Service staff want to look into a laboratory machine from behind without opening it. Datum: middle of the machine, z from the deck's top.

- The aluminium frame's rear face is flat. It has M4 threads at x ±790.6, z 81.7, 361.7 and 641.7, and at x -400, 0 and 400, z -6.35 and 761.5.
- The frame is 1,632 mm wide. A roof begins at z 799.6.
- An electrical unit draws out through x -765 to -475, from below the deck up to z 285.
- Pumps are plugged and piped from behind at x 494 to 676, z 24 to 332.
- Hoses pass a grommet for a 40 mm hole in 5 mm sheet, at x 440, z 30.
- 10 to 30 °C; cleaned with water.
- No load but its own weight.
- 300 a year.

A large clear sheet with openings, screwed to aluminium, must above all be free to grow. Acrylic 5 mm thick suits the grommet and stays clear under water cleaning. It is routed, because a laser leaves stressed edges that can crack round screws.

The pane is 1,608 x 822 mm. Acrylic grows about 0.047 mm more than aluminium per metre and degree, so a hole 790 mm from the middle shifts 0.37 mm over 10 °C. The twelve holes are 5.5 mm for M4, which gives 0.75 mm each way, and wide washers cover them.

The electrical unit gets a notch 294 mm wide, open at the bottom, so the unit can pass through it. The pumps get a closed window of 200 x 330 mm. Both have 7 mm corner radii, which suit the cutter and avoid sharp corners where cracks start.

The model, in CadQuery:

```python
"""Back pane. Here z counts from the floor: the deck's top, the brief's datum, is at z 126.6."""

import cadquery as cq

CLEARANCE = {3: 3.4, 4: 4.5, 5: 5.5, 6: 6.6, 8: 9}


def pair(half, about=0):
    return (about - half, about + half)


def row(pitch, count, about=0):
    return tuple(about + pitch * (k - (count - 1) / 2) for k in range(count))


PLATE, SHEET, PANE = 12.7, 1.9, 5
BAR = 50.8
PANEL_PLAY = 1  # on the screw holes of plastic panels, which grow with heat
BASE_Z = 25
BASE_H = 88.9
DECK_LOW = BASE_Z + BASE_H
DECK_Z = DECK_LOW + PLATE
DECK_X = 816
DECK_BACK = 389
POST_X = DECK_X - BAR / 2
BEAM_Z = 850
BEAM_H = 76.2
POST_H = BEAM_Z - DECK_Z
BACK_SCREWS = [(x, z) for x in pair(POST_X) for z in row(280, 3, DECK_Z + POST_H / 2)]
BACK_LOW_SCREWS, BACK_TOP_SCREWS = ([(x, z) for x in row(400, 3)] for z in (DECK_Z - PLATE / 2, BEAM_Z + BEAM_H / 2))
BANK_X = 585
BANK_WINDOW = (200, 330)
TUBE_PORT = (440, DECK_Z + 30)
TUBE_PORT_D = 40
BAY_X = -640
BAY = (320, 131, 283)
CHASSIS = (278, 280)  # the bay's back wall: it draws out backward with all that it carries
CHASSIS_X = BAY_X + (BAY[0] - CHASSIS[0]) / 2 - SHEET

PANE_LOW, PANE_TOP = DECK_LOW - 10, BEAM_Z + BEAM_H


def window(x, z, width, height):
    return (
        cq.Workplane("XZ", origin=(0, DECK_BACK, 0))
        .moveTo(x, z)
        .rect(width, height)
        .extrude(-PANE)
        .edges("|Y")
        .fillet(7)
    )


pane = (
    cq.Workplane("XZ", origin=(0, DECK_BACK, 0))
    .moveTo(0, (PANE_LOW + PANE_TOP) / 2)
    .rect(2 * (DECK_X - 12), PANE_TOP - PANE_LOW)
    .extrude(-PANE)
    .cut(window(CHASSIS_X, DECK_Z, CHASSIS[0] + 16, 2 * BAY[2] + 14))
    .cut(window(BANK_X, DECK_Z + 15 + BANK_WINDOW[1] / 2, *BANK_WINDOW))
)

holes = (
    cq.Workplane("XZ", origin=(0, DECK_BACK, 0))
    .pushPoints(BACK_SCREWS + BACK_LOW_SCREWS + BACK_TOP_SCREWS)
    .circle((CLEARANCE[4] + PANEL_PLAY) / 2)
    .extrude(-PANE)
)
tube_port = (
    cq.Workplane("XZ", origin=(0, DECK_BACK, 0))
    .moveTo(*TUBE_PORT)
    .circle(TUBE_PORT_D / 2)
    .extrude(-PANE)
)

result = pane.cut(tube_port).cut(holes)
```
